A levelling rod on a robot's forearm keeps the gripper upright, and this is its middle piece. The rod's two pivots are 1,350 mm apart. Each end has a cast steel eye whose shoulder lies 100 mm from its pivot; a spigot of 29.7 mm diameter and 25 mm length goes on from there toward the middle. The eyes are bored after they have been joined to this piece. The rod is pulled with about 5 kN at rest; for hard stops, take 10 kN in either direction. The forearm's side leaves a space about 100 mm across round the rod's line. It works indoors, in dust. 600 are needed a year.

Push decides the section, since a slender rod buckles before it yields. A tube of 40 × 5 mm has a second moment of 85,900 mm⁴; over 1,350 mm between pivots it buckles at about 98 kN, nearly ten times the load. The pull is no problem: 10,000 N on 550 mm² is 18 MPa.

The 30 mm bore slips over the eyes' spigots with 0.3 mm of play, which lines up the parts for welding. S355 welds well to cast steel.

The length is 1,350 − 2 × 100 = 1,150 mm, sawn square. Nothing else is machined, because the eyes are bored after welding, and that sets the exact distance between the pivots. It is painted together with the eyes.

The model, in CadQuery:

```python
"""Upper tie tube."""

import cadquery as cq

UPPER_ARM = 1350
TIE_D, TIE_WALL, TIE_NECK = 40, 5, 100

result = (
    cq.Workplane("XY")
    .workplane(offset=TIE_NECK)
    .circle(TIE_D / 2)
    .circle(TIE_D / 2 - TIE_WALL)
    .extrude(UPPER_ARM - 2 * TIE_NECK)
)
```
